This is the sealing body of a suction pad for lifting glass. It covers a metal disc 222 across and 8 thick. Take the disc's back as z = 0, with the glass toward +z.

The disc has a 16 mm hole at its centre and four M6 threads right through it, on a 108 x 100 rectangle, for the bracket's screws. Its air port is 66 mm off centre, under a filter disc 24 across and 2 thick that your part must hold. On the back, a bracket reaches 86 mm from the centre. A coil spring, 24 mm inside, stands at the centre and must stay with the pad when the pad is taken off. Frame tubes come within 8 mm of the disc's back. The nearest pads are 332 apart.

Working vacuum is 54 kPa. Each pad carries 779 N along the glass, or 1,558 N if half the pads fail; reckon on a friction of 0.5. Air must reach the whole sealed area while the glass lies on the pad. Rain, sun, 0 to 40 °C; 640 a year.

EPDM stands up to sun and rain, and pressing and curing it on the primed disc bonds the two without a separate fixing. The volume repays a simple mould. Plugs in it must keep the rubber out of the disc's four M6 threads.

Grip sets the diameter. The lip is 303 across and 291 inside, so 0.0665 m² x 54 kPa gives 3.6 kN. At a friction of 0.5 that holds 1.8 kN, above the 1,558 N of the failed case, while the vacuum reaches the lip's inner edge. 29 mm stays free between pads. The lip stands 13 mm beyond the face, so that it meets the glass first.

The face is 4 mm of rubber over the disc. Five ring channels and twelve rays, 3 wide and 1.5 deep along the pad's axis, spread the vacuum when the glass lies flat. The lip, pressed flat, can seal right up to the last channel. If the channels ended with the face, at 241 diameter, 0.0456 m² would hold only 1.23 kN, 21% short of the 1,558 N. So the rays run on up the inside of the lip to the fifth ring, 280 in outside diameter; 0.0616 m² then holds 1.66 kN, 7% above the need. A 23.5 mm hole grips the filter disc.

Behind, the rubber wraps the rim 3 mm thick and stops at 180 diameter, clear of the bracket. Through the centre hole it forms a 24.8 mm spigot that grips the spring's end coil.

The part in FreeCAD (millimetres):

```python
"""Pad."""

import FreeCAD as App
import Part
from FreeCAD import Vector

FRAME_Y = 159
CROSS = 64
PAD_LIP = 303
PAD_BODY = 230
PAD_RIM = 180
PAD_PLATE_Y = 211
PAD_PLATE_D, PAD_PLATE_T, PAD_FACE, PAD_REACH = 222, 8, 12, 25  # face and lip lie this far beyond the plate's back
PAD_PORT = 66
SCREEN_D = 24
CHANNEL_W, CHANNEL_DEEP, CHANNEL_RINGS, CHANNEL_RAYS = 3, 1.5, (28, PAD_PORT, 94, 119, 138.5), 12  # they spread the vacuum while the glass lies on the face; the last ring lies in the lip, which can seal against the glass inside it
PAD_SPRING = 28
SPIGOT_NECK, SPIGOT_H, SPIGOT_GRIP = 16, 5, 0.8  # the rubber runs through the plate into a spigot that grips the spring's end coil


def turned(profile):
    """A round piece from its (radius, z) outline."""
    points = [Vector(r, 0, z) for r, z in profile]
    face = Part.Face(Part.makePolygon(points + points[:1]))
    return face.revolve(Vector(0, 0, 0), Vector(0, 0, 1), 360)


PAD_COIL = dict(wire=2, outer=PAD_SPRING, active_coils=2.5, free_length=30, fitted_length=PAD_PLATE_Y - FRAME_Y - CROSS / 2)
SPIGOT_R = (PAD_SPRING - 2 * PAD_COIL["wire"] + SPIGOT_GRIP) / 2
SPIGOT_PROFILE = [(SPIGOT_R, 0), (SPIGOT_R - 0.1, 2 - SPIGOT_H), (SPIGOT_R - 1.5, -SPIGOT_H), (0, -SPIGOT_H)]
PAD_PROFILE = [(SPIGOT_NECK / 2, PAD_PLATE_T), (PAD_PLATE_D / 2, PAD_PLATE_T), (PAD_PLATE_D / 2, 0), (PAD_RIM / 2, 0), (PAD_RIM / 2 + 1, -3), (PAD_BODY / 2, -3),
               (PAD_LIP / 2, PAD_REACH - 1.5), (PAD_LIP / 2, PAD_REACH), (PAD_LIP / 2 - 6, PAD_REACH), (PAD_BODY / 2 + 6, PAD_FACE), (0, PAD_FACE), *SPIGOT_PROFILE[::-1], (SPIGOT_NECK / 2, 0)]

HOLLOW = [(0, PAD_FACE), (PAD_BODY / 2 + 6, PAD_FACE), (PAD_LIP / 2 - 6, PAD_REACH), (0, PAD_REACH)]  # the space between face, lip and glass

inner, outer = CHANNEL_RINGS[0], CHANNEL_RINGS[-1]
rings = [Part.makeCylinder(r + CHANNEL_W / 2, PAD_REACH).cut(Part.makeCylinder(r - CHANNEL_W / 2, PAD_REACH)) for r in CHANNEL_RINGS]
ray = Part.makeBox(outer - inner, CHANNEL_W, PAD_REACH, Vector(inner, -CHANNEL_W / 2, 0))
rays = [ray.rotated(Vector(0, 0, 0), Vector(0, 0, 1), i * 360 / CHANNEL_RAYS) for i in range(CHANNEL_RAYS)]
channels = rings[0].multiFuse(rings[1:] + rays).removeSplitter()
channels = channels.common(turned([(r, z - CHANNEL_DEEP) for r, z in HOLLOW]))  # their floor follows the face and the lip

port = Part.makeCylinder((SCREEN_D - 0.5) / 2, PAD_FACE - PAD_PLATE_T, Vector(0, PAD_PORT, PAD_PLATE_T))
part = turned(PAD_PROFILE).cut(port).cut(channels)

result = part.removeSplitter()
Part.show(result)
```
